Your part holds the motor end of a 25 mm ball screw in a dusty machine. All sizes are from the screw's axis and the support's motor-side face.

Inside go two angular contact bearings, 42 mm outside and 12 wide each, starting 4 mm in. A cover with four M4 screws on a 51 circle clamps them from the motor side. On the other side a 25 x 35 x 5 shaft seal runs on a 25 mm spacer.

The body below has pads 40 under the axis, with a trough 70 wide and at least 4 deep between them. Its M6 threads are at ±42, 7 and 30 along. Two 6 mm dowels stand 7 proud at ±42, 18.5 along. The carriage passes over the support with a tunnel 110 wide and 33 above the axis.

Two buffers strike the far face at ±40, 21 below the axis, with 7.3 kN together. 400 a year.

The tunnel leaves little room, so the block is 104 mm wide only up to the axis. Above that it narrows to a crown 60 mm wide and 30 mm high. This leaves 3 mm to the roof and puts the heads of the M6 screws on low shoulders, also inside the tunnel.

It is milled from 6061-T6, bored and black anodised. One set-up bores the 42 mm seat, 28 mm deep, and the 35 mm seal seat behind it, so that both are in line. The step between them carries the bearings' outer rings. A 3.5 mm wall closes the block behind the seal, making it 37 mm long.

A tongue 69.8 mm wide centres the block in the trough. The buffers' blow goes into the dowels, at 87 MPa on 7 mm of each: 3,650 N / (6 x 7). They sit in slots that run across the axis, so they fix the support lengthwise and leave the sideways fit to the tongue.

CAD program (FreeCAD, mm):

```python
"""Fixed support."""

import math
import FreeCAD as App
import Part
from FreeCAD import Vector

PITCH = {3: 0.5, 4: 0.7, 5: 0.8, 6: 1, 8: 1.25}
TAP_DRILL = {3: 2.5, 4: 3.3, 5: 4.2, 6: 5, 8: 6.8}
CLEARANCE = {3: 3.4, 4: 4.5, 5: 5.5, 6: 6.6, 8: 9}
THREAD_DEPTH = {4: 8, 5: 10, 6: 14, 8: 16}
DRILL_PAST = 2  # pitches of drilled hole under a thread
DOWEL_D = 6
DOWEL_HOLE = 9
DOWEL_DRILL, DOWEL_PAST = 5.8, 1
DOWEL_SLOT_W, DOWEL_PLAY = DOWEL_D + 0.03, 0.5  # a slot in which a dowel locates in one direction only, and its play each way along it
LEAD_IN = 0.5
AXIS_Z = 80  # the screw above the underside of the body that carries the support
SLOT_PITCH = 42
PAD_Z = 40
PAD_X = SLOT_PITCH
TROUGH_W = 70
BEARING_D = 42
BEARING_W = 12
SEAL_D = 35
SEAL_SEAT = 5.5
SEAL_LIP_D = 27
SUPPORT_W, SUPPORT_CROWN, SUPPORT_R, SUPPORT_CORNER = 104, 30, 6.5, 5
TONGUE_H, TONGUE_W = 3, TROUGH_W - 0.2  # 0.1 of room a side in the trough
SPIGOT_L = 4.5
COVER_PCD = 51
COVER_GAP = 0.5  # under its flange, so that the spigot clamps the outer rings
BEARING_SEAT = SPIGOT_L - COVER_GAP + 2 * BEARING_W
FIXED_L = 37
SUPPORT_SCREW_END = 7  # four screws hold a support down; two dowels between them take the thrust and the buffers' blow
COVER_HOLES = [(COVER_PCD / 2 * math.cos(math.radians(a)), COVER_PCD / 2 * math.sin(math.radians(a))) for a in (45, 135, 225, 315)]

DOWN = Vector(0, 0, -1)


def support_screws(length):
    return (SUPPORT_SCREW_END, length - SUPPORT_SCREW_END)


def tapped(d, p, depth=None):
    """Blind tapped hole down from p."""
    depth = depth or THREAD_DEPTH[d]
    thread = Part.makeCylinder(d / 2, depth, p, DOWN)
    drill = Part.makeCylinder(TAP_DRILL[d] / 2, depth + DRILL_PAST * PITCH[d], p, DOWN)
    return thread.fuse(drill)


def dowel_slot(p):
    """A slot along X for a dowel, up along Y from p."""
    r = DOWEL_SLOT_W / 2
    a = p + Vector(-DOWEL_PLAY, 0, -r)
    b = p + Vector(DOWEL_PLAY, 0, -r)
    c = p + Vector(DOWEL_PLAY, 0, r)
    d = p + Vector(-DOWEL_PLAY, 0, r)
    wire = Part.Wire([
        Part.LineSegment(a, b).toShape(),
        Part.Arc(b, p + Vector(DOWEL_PLAY + r, 0, 0), c).toShape(),
        Part.LineSegment(c, d).toShape(),
        Part.Arc(d, p + Vector(-DOWEL_PLAY - r, 0, 0), a).toShape(),
    ])
    slot = Part.Face(wire).extrude(Vector(0, DOWEL_HOLE, 0))
    drill = Part.makeCylinder(DOWEL_DRILL / 2, DOWEL_HOLE + DOWEL_PAST, p, Vector(0, 1, 0))
    return slot.fuse(drill)


def mirrored(half):
    return half + [(-x, y) for x, y in reversed(half) if x]


SUPPORT_OUTLINE = mirrored([
    (TONGUE_W / 2, PAD_Z - TONGUE_H - AXIS_Z),  # the tongue that centres it in the trough
    (TONGUE_W / 2, PAD_Z - AXIS_Z),
    (SUPPORT_W / 2, PAD_Z - AXIS_Z),
    (SUPPORT_W / 2, 0),
    (SUPPORT_CROWN, 0),
    (SUPPORT_CROWN, SUPPORT_CROWN - SUPPORT_CORNER),
    (SUPPORT_CROWN - SUPPORT_CORNER, SUPPORT_CROWN),
])


def support_block(length):
    points = [Vector(x, y, 0) for x, y in SUPPORT_OUTLINE]
    block = Part.Face(Part.makePolygon(points + points[:1])).extrude(Vector(0, 0, -length))
    corners = [e for e in block.Edges
               if abs(e.CenterOfMass.y) < 0.1 and abs(abs(e.CenterOfMass.x) - SUPPORT_CROWN) < 0.1]
    block = block.makeFillet(SUPPORT_R, corners)
    for x in (-PAD_X, PAD_X):
        for s in support_screws(length):
            block = block.cut(Part.makeCylinder(CLEARANCE[6] / 2, 2 * AXIS_Z, Vector(x, -AXIS_Z, -s), Vector(0, 1, 0)))
        block = block.cut(dowel_slot(Vector(x, PAD_Z - AXIS_Z, -length / 2)))
    return block


def seat(d, depth, z):
    """A bore down from z with a lead-in at its mouth."""
    p = Vector(0, 0, z)
    bore = Part.makeCylinder(d / 2, depth, p, DOWN)
    return bore.fuse(Part.makeCone(d / 2 + LEAD_IN, d / 2, LEAD_IN, p, DOWN))


support = support_block(FIXED_L)
support = support.cut(seat(BEARING_D, BEARING_SEAT, 0))
support = support.cut(seat(SEAL_D, SEAL_SEAT, -BEARING_SEAT))
support = support.cut(Part.makeCylinder(SEAL_LIP_D / 2, 2 * FIXED_L, Vector(0, 0, 0), DOWN))
for x, y in COVER_HOLES:
    support = support.cut(tapped(4, Vector(x, y, 0)))

result = support.removeSplitter()
Part.show(result)
```
